A laboratory chiller's filler hatch turns on two hinges hidden under the top cover; this is the fixed half of one. Sizes are in mm from the pin's axis, y pointing away from the hatch.

- Cover: steel sheet 1.2 thick, underside 7.8 above the pin. Its edge at the hatch is at y -14, its far side's inner face at y 292.8. Nothing may show on top.
- Pin: 3 in diameter, 35 between its heads.
- Hatch arm: 29 wide, swinging down to 27 below the pin. With the hatch open at 99°, spokes on the arm must meet a stop.
- Load: 100 N on the middle of the open hatch's free edge, 119 from the pin, so 6 N m on each hinge.
- At the far end, other parts begin 11 below the pin.
- 3,000 a year.

The open hatch is a lever on a thin cover. Over the bracket's 35 mm width, the 1.2 mm sheet alone would see 6,000 N mm / 8.4 mm³ = 710 MPa. The bracket is therefore a channel 15 mm deep that runs 290 mm across the cover, to which it is welded. It sees 6,000 / 225 mm³ = 27 MPa.

It is 2 mm steel DC01, laser cut, bent and powder coated. It opens downward to let the arm swing, with 0.9 mm of play on each side.

The web's near end, 10.5 mm from the pin, is the hatch's stop. It takes 6,000 / 10.5 = 570 N.

The 3.3 mm pin holes lie 2 mm from the bends, so slots replace the bends there and keep the holes round. This leaves each cheek 11 mm deep, less the hole: 285 N × 10.5 mm / 30 mm³ = 100 MPa. The web's free end is weaker. It leans on the cover, and a push on the hatch's corner may bend both.

CAD program (CadQuery, mm):

```python
"""Hatch bracket."""

import cadquery as cq

SKIN = 1.2
PAN = 2
PIVOT_DEEP = 9
ARM_HALF = 14.5
ARM_PLAY = 0.9
HINGE_HOLE = 3.3
HINGE_HALF = ARM_HALF + ARM_PLAY + PAN
HINGE_YS = (-10.5, 280)
HINGE_HIGH = 15
HINGE_RELIEF = 5


def setback(t):
    """From a bend's outside corner to where the flat begins."""
    return 2 * t


def channel(half, ys, top, high, t=SKIN):
    """A sheet channel that opens downward."""
    start = cq.Workplane("XY", origin=(0, ys[0], top - high))
    length = ys[1] - ys[0]
    outside = (
        start.box(2 * half, length, high, centered=(True, False, False))
        .edges("|Y and >Z")
        .fillet(setback(t))
    )
    inside = (
        start.box(2 * (half - t), length, high - t, centered=(True, False, False))
        .edges("|Y and >Z")
        .fillet(setback(t) - t)
    )
    return outside.cut(inside)


top, back = PIVOT_DEEP - SKIN, setback(PAN)
bracket = channel(HINGE_HALF, HINGE_YS, top, HINGE_HIGH, PAN)
bracket = bracket.cut(
    cq.Workplane("YZ").circle(HINGE_HOLE / 2).extrude(HINGE_HALF, both=True)
)
# slots in the bends keep the holes round
bracket = bracket.cut(
    cq.Workplane("XY", origin=(0, 0, top))
    .rarray(2 * HINGE_HALF - back, 1, 2, 1)
    .rect(back, HINGE_RELIEF)
    .extrude(-back)
)

result = bracket
```
